An isolator's lid must not come off while the switch is ON. This part, fixed behind the lid, sees to that. Measure from the lid's inner face on the shaft axis, toward the wall, in mm. The shaft is an 8 × 5 bar with a 4 mm point. Its cross pin, 18 long and 2.5 thick, lies 3 to 5.5 behind the lid, upright in ON and level in OFF. Offered up in ON, the lid must stop at least 8 short, before its screws bite. The mechanism cover's face is at 12 and its back at 16; round its screws it is 43.5 wide and 28.5 high, and at top and bottom it has an 18.2 radius and an arm 16.9 wide, and should centre the lid. The lid has four 3.3 holes on a 36 square for 2.9 thread-forming screws, whose points lie at 9.8, and rain may follow these screws. O-rings of 4 × 1.5 are available. A 6 N·m twist of the handle puts 59 N across each screw. Yearly need: 50,000.

The shaft's own pin does the locking, so the bracket needs no moving piece. It is injection moulded in glass-filled polyamide, which takes the screw threads directly.

A ledge lies 1 mm on the wall side of the pin. Its level slot, 20.5 × 4 mm at the narrowest, passes the 18 × 2.5 mm pin in OFF. In ON the pin lies across it and traps the lid. A funnel, 17 mm at the mouth and 10.4 mm at the throat, guides the shaft's point in. The mouth is smaller than the pin is long, so a lid offered up in ON lands on the pin more than 8 mm short.

Four posts, 11.5 mm from the floor's back to their tips, stand against the lid. Their screw holes are blind, and each O-ring lies in a seat 1.15 mm deep, which squeezes it 23%; rain that follows a screw ends there.

Four pegs straddle the cover's arm with 0.3 mm of play and centre the lid.

CAD program (build123d, mm):

```python
"""Interlock bracket. Its ledge traps the shaft's pin, and so the lid, except in OFF. Offered in ON, it lands on the pin before the lid screws bite.
z = 0 is the floor's back, 11.5 mm behind the lid's inner face; z points to the lid and y up."""

from build123d import *

DRAFT, SHUT_OFF, PLAY, THIN = 0.5, 3, 0.2, 2  # of the mouldings: draft, lean of slot and ledge, running play, inner wall
CUT = Mode.SUBTRACT
BASE_H = 45
LID_H = 55
WALL = 3
SKIN = 2.4
PLATE_SCREWS = 36
BRACKET_W, BRACKET_H, BRACKET_T, BRACKET_PEGS = 46, 11.5, 2.5, (21.5, 35)
KEYHOLE_D, KEYHOLE_SLOT, FUNNEL, LEDGE_H = 10.4, (21, 4.5), 3.3, 5
POST_D = 9.6
POST_GLAND_D = 7.2
POST_GLAND_H = 1.15
RAIL_H = 7.5
RAIL_Z = 8.5
BODY_H = 33.5
STROKE = 4.5
WEAR = 1
DISC_T = 4
FOLLOWER_T = 4
SLIDER_H = 9.5
LOCK_PIN_L = 18
PILOT_D = 2.4
BOSS_D = 6.5
LIFT = STROKE + WEAR
DECK_TOP = BODY_H + THIN
FOLLOWER_Z = DECK_TOP + LIFT + 0.5
CAM_Z = FOLLOWER_Z + FOLLOWER_T + LIFT
SLIDER_Z = CAM_Z + DISC_T + PLAY
COVER_Z = SLIDER_Z + SLIDER_H + 0.3
BLOCK_Z = RAIL_Z + RAIL_H
FRONT_Z = BASE_H + LID_H
BRACKET_Z = FRONT_Z - WALL - BRACKET_H
PLATE_HOLES = GridLocations(PLATE_SCREWS, PLATE_SCREWS, 2, 2).locations


def level(z):
    return Plane.XY.offset(z)


def drafted(amount, angle=DRAFT, mode=Mode.ADD, axis=Axis.Z):
    """Extrudes the last sketch with draft: it narrows away from the sketch."""
    prisms = extrude(amount=amount, dir=axis.direction, mode=Mode.PRIVATE).solids()
    root = Plane(prisms[0].faces().sort_by(axis, reverse=amount < 0)[0])
    add([prism.draft(prism.faces().filter_by(axis, reverse=True), root, -angle) for prism in prisms], mode=mode)


def both_ends(y, x=0, z=0):
    """A place and its twin, half a turn about z."""
    return [Rot(0, 0, turn) * Pos(x, y, z) for turn in (0, 180)]


def keyhole():
    """A funnel for the shaft's point, and a slot for its pin."""
    with BuildPart() as p:
        with BuildSketch(Plane.XZ):
            Polygon((0, 0), (KEYHOLE_D / 2 + FUNNEL, 0), (KEYHOLE_D / 2, FUNNEL), (KEYHOLE_D / 2, LEDGE_H), (0, LEDGE_H), align=None)
        revolve(axis=Axis.Z)
        with BuildSketch():
            SlotOverall(*KEYHOLE_SLOT)
        drafted(LEDGE_H, SHUT_OFF)
    return p.part


with BuildPart() as p:
    with BuildSketch():
        RectangleRounded(BRACKET_W, BRACKET_W, (BRACKET_W - PLATE_SCREWS) / 2)
    extrude(amount=BRACKET_T)
    with BuildSketch(level(LEDGE_H)):
        Circle(LOCK_PIN_L / 2)
    drafted(-LEDGE_H, -SHUT_OFF)
    add(keyhole(), mode=CUT)
    with BuildSketch(level(BRACKET_T)):
        with Locations(PLATE_HOLES):
            Circle(POST_D / 2)
        with Locations(both_ends(0, PLATE_SCREWS / 2)):
            Rectangle(THIN, PLATE_SCREWS)
    drafted(BRACKET_H - BRACKET_T)
    with BuildSketch(), Locations(PLATE_HOLES):
        Circle(BOSS_D / 2)
    drafted(-SKIN)
    with BuildSketch(level(BRACKET_H)), Locations(PLATE_HOLES):  # blind, and sealed to the lid: rain that follows a screw ends here
        Circle(PILOT_D / 2)
    drafted(-BRACKET_H - 1, mode=CUT)
    with Locations(level(BRACKET_H)), Locations(PLATE_HOLES):
        Hole(POST_GLAND_D / 2, POST_GLAND_H)
    with BuildSketch(), GridLocations(*BRACKET_PEGS, 2, 2):  # centre the lid's drive on the mechanism cover
        Circle(THIN)
    drafted(BLOCK_Z + COVER_Z - BRACKET_Z, 3)
    chamfer(p.edges().group_by(Axis.Z)[0], 1)

result = p.part
```
